- Sits between a rigid wall and an upright flexure frame in a piezo stage, and keeps the frame's moving half off the wall.
- Datum: middle of the frame's lower edge; x across, y up.
- Four M2 screws pass through at (±14.2, 10.1) and (±5, 18.2).
- It may press only on the frame's fixed core: two uprights at x ±12.45 to ±15.95, up to y 16.5, whose outer sides slope in at 45° below y 8.75, and a bridge between them, y 16.55 to 21.6 in the middle and 13.65 to 16.5 at its ends.
- Moving parts: legs outside x ±16.3, and outside ±14.4 above y 16.85; the foot, which slopes in from the legs at about 45° below y 8.4; leaves above y 20.2; the drive under the bridge. Motion is up to 0.25 mm in the frame's plane.
- Carries a 15 N push that acts at y 43.7, so the joint must be flat and stiff.
- Also carries the earth connection from wall to frame.
- 300 needed each year.

One piece joins all four screw seats, so they share one thickness and the frame is not twisted when it is tightened. It is an upside-down U that follows the fixed core. The arms are 3.4 mm wide, within the 3.5 mm uprights, and the bridge stops at y 19.9, 0.3 mm below the moving leaves. A 0.85 mm bevel at each arm's lower outer corner follows the upright's slope and stays clear of the moving foot.

A thickness of 1.2 mm holds the moving half that far from the wall, and short steel columns under the screws stay stiff.

The blank is laser cut from 304 sheet, which stays bare and so carries the earth connection. Both faces are then ground, because sheet as delivered is not flat enough for a joint that sets the frame's squareness. Holes of 2.2 mm clear the M2 screws. Corners of 4 mm radius join arms and bridge inside the U.

The model, in build123d:

```python
"""Spacer."""

from collections import namedtuple
from build123d import *

M2 = 2
M2_CLEAR = 2.2
PAD_Y = 22
Frame = namedtuple("Frame", "foot row horn_top end waist rise stop squeeze leaf hinge neck link")
Z_FRAME = Frame((16.3, 0, 1.6), 4.6, 16.5, PAD_Y, 6.6, 1.1, 0.38, 0.024, 0.2, 0.25, 1.1, 1.2)
TOE_L = 1.2
HORN_HOLE_X = 14.2
HORN_SCREW, WAIST_SCREW = (HORN_HOLE_X, 10.1), (5, 18.2)  # hold the Z frame's core
CORE_HOLES = [(side * x, y) for side in (-1, 1) for x, y in (HORN_SCREW, WAIST_SCREW)]
SPACER_W, SPACER_T, SPACER_R = 3.4, 1.2, 4  # narrower than an upright, so that nothing else is clamped


def flip_x(corners):
    return [(-x, *rest) for x, *rest in reversed(corners)]


def profile(corners):
    """A face from corners (x, y) or (x, y, radius)."""
    with BuildSketch(mode=Mode.PRIVATE) as sketch:
        with BuildLine():
            Polyline([corner[:2] for corner in corners], close=True)
        make_face()
        for x, y, radius in (corner for corner in corners if len(corner) == 3):
            fillet(sketch.vertices().sort_by_distance((x, y, 0))[0], radius)
    return sketch.sketch


def spacer_outline():
    """An upside-down U on the frame's uprights and bridge"""
    (x, low), (inner, high), w = HORN_SCREW, WAIST_SCREW, SPACER_W / 2
    half = [(x - w, high - w, SPACER_R), (x - w, low - M2), (x + w / 2, low - M2), (x + w, low - M2 + w / 2),
            (x + w, Z_FRAME.horn_top - TOE_L / 2), (inner + M2 / 2, high + w)]
    return half + flip_x(half)


with BuildPart() as spacer:
    extrude(profile(spacer_outline()), SPACER_T, dir=(0, 0, 1))
    with Locations(CORE_HOLES):
        Hole(M2_CLEAR / 2)

result = spacer.part
```
